A circuit breaker is pushed onto three busbars, and one sliding catch keeps it from coming off the top one. Sizes are in mm, y back from that bar's front face and z up from its top edge.

- Bars 12 high, 5 or 10 thick. The catch must snap behind either by itself, at least 1.5 deep.
- Guide shaft: 12 wide, y 5.3 to 11.3, from z 10 up to a roof at z 42.8. Its front is open over the middle 9.
- The housing's ledge, at z 10 and flat up to y 0.7, carries the catch at rest.
- A sprung tongue, underside at z 43.1, presses on it at y 8.6.
- Release: a 4 mm blade on edge comes from the front with its lower edge at z 34.5, 4.9 left of the catch's middle, as far as y -11.
- The cap that forms the shaft also has a window on the right, y 2.5 to 9.5 and z 34.5 to 39, through which a screwdriver can lever the catch up.
- Pull: 40 N on a wire lever 131 above the tipping edge, with the catch 91 above it, gives 58 N; allow 60 N.
- 60,000 a year, -25 to 55 °C.

Two bar thicknesses call for two steps on one hook. The lower end has a face 5.6 mm and another 10.6 mm behind the bars' front, each 0.6 mm clear of its bar. Either step hooks 1.8 mm deep; on the thick bar the catch simply rides 1.8 mm higher.

To come off, both steps must clear the edge, 3.6 mm. The body's top lies 3.9 mm under the roof, and a lifter 0.1 mm above the blade's lower edge turns the 4 mm blade into the same 3.9 mm.

A 38° ramp starts 1.3 mm above the bar's edge, so pushing the breaker on raises the catch.

It is injection moulded in PA6-GF30 V0, because the hook hangs about 12 mm below its guide. The body is 11 mm wide and 2.9 mm thick, with a 2 mm spine behind it. There 60 N gives 60 x 12 x 3.95 / 69 mm⁴ = 41 MPa, which the glass-filled grade carries. A nose on the spine meets the tongue and keeps it bent by at least 0.3 mm.

The model, in CadQuery:

```python
"""Busbar catch. Drops behind the top busbar, with a step for each bar thickness; a 4 mm blade pushed into the cap's slot wedges it up.

The top busbar's front face is at y = 48.5 here and its top edge at z = 107; x = 0 is the catch's middle."""

from math import cos, radians, sin, tan
import cadquery as cq

RIB = 1.2
DRAFT = 0.6
PLAY = 0.1
SEAT = 48.5
LUG = 61.2
LEDGE = 117
TOWER = 151
BAR_W, BAR_T, BAR_PITCH = 12, (5, 10), 40  # DIN 43870-2 busbars
BARS = [101 - n * BAR_PITCH for n in range(3)]  # L1, L2, L3
TONGUE_T = 0.9
SLOT_END = 37.5
SLOT_Z = 141.5
CATCH_Y, CATCH_BITE, CATCH_LIFT, CATCH_W = [SEAT + t + 0.6 for t in BAR_T], 1.8, 3.9, 11
CATCH_NOSE = (CATCH_Y[0] + 3, TOWER - TONGUE_T + 0.3)  # keeps the cap's tongue bent by 0.3
LIFTER_Y, LIFTER_T = (25, 41), 1.3


def turned(point, angle, about=(0, 0)):
    """A point of a piece that is turned by angle and has its pivot at about."""
    c, s = cos(radians(angle)), sin(radians(angle))
    return about[0] + point[0] * c - point[1] * s, about[1] + point[0] * s + point[1] * c


def side(x=0):
    return cq.Workplane("YZ", origin=(x, 0, 0))


def span(u0, v0, u1, v1):
    """A rectangle between two corners."""
    return [(u0, v0), (u1, v0), (u1, v1), (u0, v1)]


def drafted(points, amount):
    """Extrudes a counterclockwise outline from the middle plane so that it narrows by the mould's draft."""
    axis, inset = cq.Vector(1, 0, 0), abs(amount) * tan(radians(DRAFT))
    base = [cq.Vector(0, y, z) for y, z in points]
    end = []
    for i, p in enumerate(base):
        u = (p - base[i - 1]).normalized()
        v = (base[(i + 1) % len(base)] - p).normalized()
        end.append(p + axis.cross(u + v) * (inset / (1 + u.dot(v))) + axis * amount)
    outlines = [base, end] + [[base[i - 1], base[i], end[i], end[i - 1]] for i in range(len(base))]
    faces = [cq.Face.makeFromWires(cq.Wire.makePolygon(o, close=True)) for o in outlines]
    return cq.Workplane(obj=cq.Solid.makeSolid(cq.Shell.makeShell(faces)))


(thin, thick), edge, top, half = CATCH_Y, BARS[0] + BAR_W / 2, TOWER - RIB - CATCH_LIFT, CATCH_W / 2
sole, tip, lean = edge - CATCH_BITE, edge - 2 * CATCH_BITE, (top - LEDGE) * tan(radians(DRAFT))
face, back, ramp = thin - 0.25, LUG - 1.5, turned((8, 0), 38, (thick + 0.6, tip))

catch = drafted(
    [(face + lean, top), (face, LEDGE), (thin, edge + 1), (thin, sole), (thick, sole), (thick, tip), (thick + 0.6, tip), ramp,
     (ramp[0], ramp[1] + 0.8), (thick, ramp[1] + 0.2), (thin + 2.6, ramp[1] + 1.5), (thin + 2.6, top)],
    half,
)

# spine, and its nose under the tongue
spine = (
    side()
    .polyline([(thin + 2, edge + 1), (back, edge + 1), (back, LEDGE), (back - lean, top), (thin + 2, top)])
    .close()
    .extrude(1)
)
nose = side().polyline(span(CATCH_NOSE[0] - 0.75, top - 1, CATCH_NOSE[0] + 0.75, CATCH_NOSE[1])).close().extrude(1)

# foot on the housing's ledge
foot = side().polyline(span(SEAT, LEDGE, thin + 1, LEDGE + 2)).close().extrude(2.8)

catch = catch.union(spine.union(nose)).union(foot).mirror("YZ", union=True)

# lifter, cranked round the guide
arm = drafted(span(LIFTER_Y[1], top - 3.2, thin + 1, top), -3.8)
crank = side(-half).polyline(span(LIFTER_Y[1], top - 3, LIFTER_Y[1] + 3.5, top - 0.2)).close().extrude(2)
lifter = (
    side(-half)
    .polyline([(LIFTER_Y[0], top + 0.9), (LIFTER_Y[0], top), (LIFTER_Y[0] + 7, SLOT_Z + PLAY), (LIFTER_Y[1], SLOT_Z + PLAY),
               (LIFTER_Y[1], top - 0.2), (SLOT_END - 1, top - 0.2)])
    .close()
    .extrude(LIFTER_T)
)
catch = catch.union(arm).union(crank).union(lifter)

# screwdriver notch behind the side window
notch = side(half).polyline(span(face - 1, 140.9, thin + 3, 142.7)).close().extrude(-2.8)

result = catch.cut(notch)
```
